- This bar carries the sling load of a cargo drone across its frame.
- Datum: the bar's middle, x along it. Sizes in mm.
- Load: 400 N downward, from a hanger with two M5 bolts at x = ±18. The bolts run fore and aft. The load can swing.
- The hanger's two cheeks lie against the bar's front and back, 19 apart.
- Supports: two saddles with 19.35 bores, from x = ±119 to ±175. A fitted M5 bolt crosses each at x = ±154, in a 5.1 hole, and must keep the bar from turning or sliding.
- Nothing may stand out past the saddles' outer faces but a thin end plug.
- Outdoors, in rain and dust. 500 a year.

The saddles' bores suit standard 19.05 mm tube, so the bar is a sawn length of it, 350 mm long, with four cross holes. The question is only the wall.

Taken between the fitted bolts, each half of the load bends the bar with 200 N x 136 mm = 27 N m. With a 3 mm wall the section modulus at the hanger's holes is about 520 mm³, which gives 52 MPa. 6061-T6 yields near 275 MPa, so a jerk of several times the load is covered. A solid bar would weigh nearly twice as much for a stress only a fifth lower.

The holes run fore and aft, where vertical bending is least. They are 5.5 mm for the hanger's bolts and 5.1 mm at the saddles, where the close fit locates the bar. It is anodised against weather.

The model, in CadQuery:

```python
"""Load bar."""

import cadquery as cq

BEAM_W = 38
RAIL_X = 156
RAIL_OUT = RAIL_X + BEAM_W / 2
SCREW_X = 154  # the fitted bolts at the saddles
LOAD_BAR_D = 19.05
LOAD_BAR_WALL = 3
BAR_BOLT_FIT = 5.1
CHEEK_BOLT_X = 18
CLEAR = {3: 3.4, 4: 4.5, 5: 5.5, 6: 6.6, 8: 9}
BOTH = (-1, 1)

part = (
    cq.Workplane("YZ")
    .circle(LOAD_BAR_D / 2)
    .circle(LOAD_BAR_D / 2 - LOAD_BAR_WALL)
    .extrude(RAIL_OUT, both=True)
)

for x, d in ((CHEEK_BOLT_X, CLEAR[5]), (SCREW_X, BAR_BOLT_FIT)):
    holes = (
        cq.Workplane("XZ")
        .pushPoints([(i * x, 0) for i in BOTH])
        .circle(d / 2)
        .extrude(LOAD_BAR_D, both=True)
    )
    part = part.cut(holes)

result = part
```
